Needed: the moving half of a drone arm's fold, 8,000 a year. x runs outward along the arm from the joint face, y toward the pivot.
- Carbon tube, 30 mm outside, from x = 18 outward, with 3.3 mm rivet holes at x = 33, 25 degrees to each side of +y.
- Pivot along z at y = 23, between fixed ears 34 mm apart. Brass bushes: 7.06 mm body, 12 long overall, with collars 11 x 1.5 mm.
- The fixed half's shell, its bore tapering from 33.4 mm at x = 28 to 32.9 mm at x = 0, covers x = 0 to 28 where y is negative, and takes the butt at x = 0.
- A lock sleeve screws over both halves: root 38 mm, pitch 4, ridge 1.5 high and 2.6 wide, 30 degree flanks. It pushes inward with up to 900 N through a 36 x 30.3 mm washer at x = 52. The thread is right-handed, and on the fixed half the middle of its ridge passes +z at x = 10.08.
- Rotor thrust: 118 N along z, either way, at x = 303.
- Fold: 128 degrees, stopped on the fixed half's 38 mm body. An 8 mm harness and a 6 mm hose pass through at three diameters' radius.

The sleeve should clamp the joint, so its push must enter at one place only. This half's thread is set 0.35 mm outward, clear of the sleeve's flank. The sleeve then bears on the flat end at x = 52, where 900 N on about 250 mm² give 3.6 MPa, and drives the spigot's end against the butt. If thrust overcomes the clamp, the flanks take over.

Glass-filled nylon, moulded with a slide at each end, gives the half thread, the knuckle and an R 20.5 guide in one piece. The tube's seat is milled to 30.15 mm, for a bond of even thickness. It is 34 mm long: 118 N x 0.268 m over two thirds of that is 1.4 kN at each end. Two countersunk rivet holes lie on the pivot's side, where the guide shields the lines from the rivets' tails. Their countersinks are cut at 120 degrees, 6 mm across, to fit the heads of blind rivets, which would bear on the rim alone in a countersink of 90 degrees.

The knuckle is 30.9 mm long, so with both collars it fills the ears but for 0.1 mm. A dog beside it stops the fold.

The model, in CadQuery:

```python
"""Outer hinge."""

import math
import cadquery as cq

DRAFT = 0.75
SLIDE_DRAFT = 0.55
SIDES = (-1, 1)
LOCK_FORM = (1.5, 2.6)
TUBE_D = 30
TUBE_START = 18
HINGE_WAY = 28
TUBE_PLAY = 0.15
RIVET_X = 33
RIVET_SPREAD = 25
RIVET_D = 3.2
RIVET_HEAD = 6
GUIDE_X, GUIDE_R, GUIDE_WALL, GUIDE_POCKET, WAY_LEAD = 17, 20.5, 1.8, 3.5, 0.4
HINGE_D = 38
PIVOT_Y = 23
EAR_IN = 17
KNUCKLE_R = 6
BUSH_D = 7
COLLAR = 1.5
FORK_PLAY = 0.05
SPIGOT_D = 33.2
LOCK_D = 38
LOCK_PITCH = 4
LOCK_START = 7.5
LOCK_END = 28
TAPER_START, OUTER_END, THRUST_WASHER = 38, 52, (36, 30.3, 2)  # DIN 7603 A 30 x 36
FOLD = 128
ALONG_X = cq.Location(cq.Plane.named("YZ"))


def tan(angle):
    return math.tan(math.radians(angle))


def drafted(outline, high, draft=DRAFT):
    """A flat-sided prism from z = 0 to z = high and to z = -high, which narrows on its way by the draft."""
    return cq.Workplane("XY").polyline(outline).close().extrude(high, both=True, taper=draft)


def rectangle(x0, x1, y0, y1):
    return [(x0, y0), (x1, y0), (x1, y1), (x0, y1)]


def post(at, d, start, end, draft=DRAFT):
    """A round boss or core pin of diameter d at z = end, wider toward z = start by the draft."""
    foot, way, high = cq.Vector(*at, start), cq.Vector(0, 0, math.copysign(1, end - start)), abs(end - start)
    if draft:
        return cq.Solid.makeCone(d / 2 + high * tan(draft), d / 2, high, foot, way)
    return cq.Solid.makeCylinder(d / 2, high, foot, way)


def turned(profile):
    """A round body about X from its half section: (length, radius)."""
    return cq.Workplane("XZ").polyline(profile).close().revolve(360, (0, 0), (1, 0))


def thread_ridge(d, pitch, form, start, turns):
    """The turns of a right-handed ridge about Z on a bolt of root diameter d."""
    high, wide = form
    root = d / 2
    section = [(root + up, start + s * (wide / 2 - up * tan(30))) for up, s in ((-0.3, -1), (high, -1), (high, 1), (-0.3, 1))]
    helix = cq.Wire.makeHelix(pitch, pitch / 2, root, center=cq.Vector(0, 0, start))
    ridge = cq.Workplane("XZ").polyline(section).close().sweep(helix, isFrenet=True).val()
    return [ridge.moved(cq.Location((0, 0, k * pitch / 2), (0, 0, 1), 180 * k + 20)) for k in range(round(2 * turns))]


HINGE_GAP = 0.25
SPIGOT_CHAMFER = 0.4
LOCK_THREAD, LOCK_RIDGES, LOCK_RELIEF, LOCK_PHASE = LOCK_START + 1.8, 4, 0.35, 70
KNUCKLE_HIGH = EAR_IN - FORK_PLAY - COLLAR
RIVET_SEAT = LOCK_D / 2 - 0.3
RIVET_PLACES = [cq.Location((RIVET_X, 0, 0), (1, 0, 0), s * RIVET_SPREAD - 90) * cq.Location((0, 0, RIVET_SEAT)) for s in SIDES]


def lock_thread(shift=0.0):
    """It begins and ends in the gap between the halves, where its ends hold neither in its mould."""
    place = ALONG_X * cq.Location((0, 0, LOCK_PITCH * LOCK_PHASE / 360), (0, 0, 1), LOCK_PHASE)
    return [turn.moved(place) for turn in thread_ridge(LOCK_D, LOCK_PITCH, LOCK_FORM, LOCK_THREAD + shift, LOCK_RIDGES)]


def guide_drum(inset=0.0):
    return post((GUIDE_X, PIVOT_Y), 2 * (GUIDE_R - inset), -HINGE_WAY, HINGE_WAY, 0)


def line_way(d):
    """The rooms in a hinge half's bore. A curved wall on the pivot's side, cored from behind, carries harness and hose round the fold at three diameters' radius."""
    r, back = d / 2, TUBE_START + 1
    mouth = r + GUIDE_X * tan(DRAFT)
    room = lambda *profile: turned([(profile[0][0], 0), *profile, (profile[-1][0], 0)])
    nose = post((GUIDE_X, PIVOT_Y - GUIDE_R + GUIDE_WALL / 2), GUIDE_WALL, -HINGE_WAY, HINGE_WAY, 0)
    return [room((-0.5, mouth + WAY_LEAD + 0.5), (WAY_LEAD, mouth), (GUIDE_X, r)).cut(guide_drum()),
            room((GUIDE_POCKET, r - (GUIDE_X - GUIDE_POCKET) * tan(DRAFT)), (GUIDE_X, r)).intersect(guide_drum(GUIDE_WALL)),
            room((GUIDE_X, r), (back, r + (back - GUIDE_X) * tan(DRAFT))).cut(nose)]


def outer_hinge_moulding():
    """The half that folds: socket for the tube, knuckle, the other half of the lock thread, a guide for the lines, and the flat end that the sleeve draws on."""
    high = KNUCKLE_HIGH
    tip = SPIGOT_D / 2 - LOCK_END * tan(SLIDE_DRAFT)
    hinge = turned([(0, 0), (0, tip - SPIGOT_CHAMFER), (SPIGOT_CHAMFER, tip), (LOCK_END + HINGE_GAP, SPIGOT_D / 2), (LOCK_END + HINGE_GAP + 0.1, LOCK_D / 2 - 0.3), (TAPER_START, LOCK_D / 2 - 0.3),
                    (OUTER_END, THRUST_WASHER[0] / 2), (OUTER_END, 0)])
    half = cq.Workplane("XY").box(2 * LOCK_END, LOCK_D, 2 * LOCK_D, centered=(False, False, True)).translate((0, HINGE_GAP, 0))
    lock = cq.Workplane(obj=post((0, 0), LOCK_D, 2.6, LOCK_END + 1, 0).moved(ALONG_X).fuse(*lock_thread(LOCK_RELIEF)))
    hinge = hinge.union(lock.intersect(half))
    for way in SIDES:
        hinge = hinge.union(post((0, PIVOT_Y), 2 * KNUCKLE_R - 0.4, 0, way * high))
    hinge = hinge.union(drafted(rectangle(0, 4.6, 2, PIVOT_Y - 1), high - 0.4, SLIDE_DRAFT))
    # The dog meets the fixed half's side when the arm is folded
    dog = drafted(rectangle(-10, -3.5, HINGE_D / 2, HINGE_D / 2 + 3.5), 8)
    hinge = hinge.union(dog.rotate((0, PIVOT_Y, 0), (0, PIVOT_Y, 1), -FOLD))
    # The tube's seat as moulded, with stock for the mill, and its lead-in
    hinge = hinge.cut(post((0, 0), TUBE_D - 0.9, OUTER_END + 1, TUBE_START, 0.51).moved(ALONG_X))
    hinge = hinge.cut(post((0, 0), TUBE_D - 0.4, OUTER_END + 0.2, OUTER_END - 1.4, 30).moved(ALONG_X))
    for room in line_way(HINGE_WAY - 1):
        hinge = hinge.cut(room)
    for way in SIDES:
        hinge = hinge.cut(post((0, PIVOT_Y), BUSH_D - 1, way * (high + 1), -way * 0.01))
        hinge = hinge.cut(post((0, PIVOT_Y), BUSH_D - 1, way * (high + 1), way * (high - 1), 45))
    return hinge


hinge = outer_hinge_moulding()
hinge = hinge.cut(post((0, 0), TUBE_D + TUBE_PLAY, OUTER_END + 1, TUBE_START, 0).moved(ALONG_X))
hinge = hinge.cut(post((0, PIVOT_Y), BUSH_D, -HINGE_WAY, HINGE_WAY, 0))
for place in RIVET_PLACES:
    hinge = hinge.copyWorkplane(cq.Workplane(cq.Plane(place))).cskHole(RIVET_D + 0.1, RIVET_HEAD, 120, 6)  # the angle of a blind rivet's head

result = hinge
```
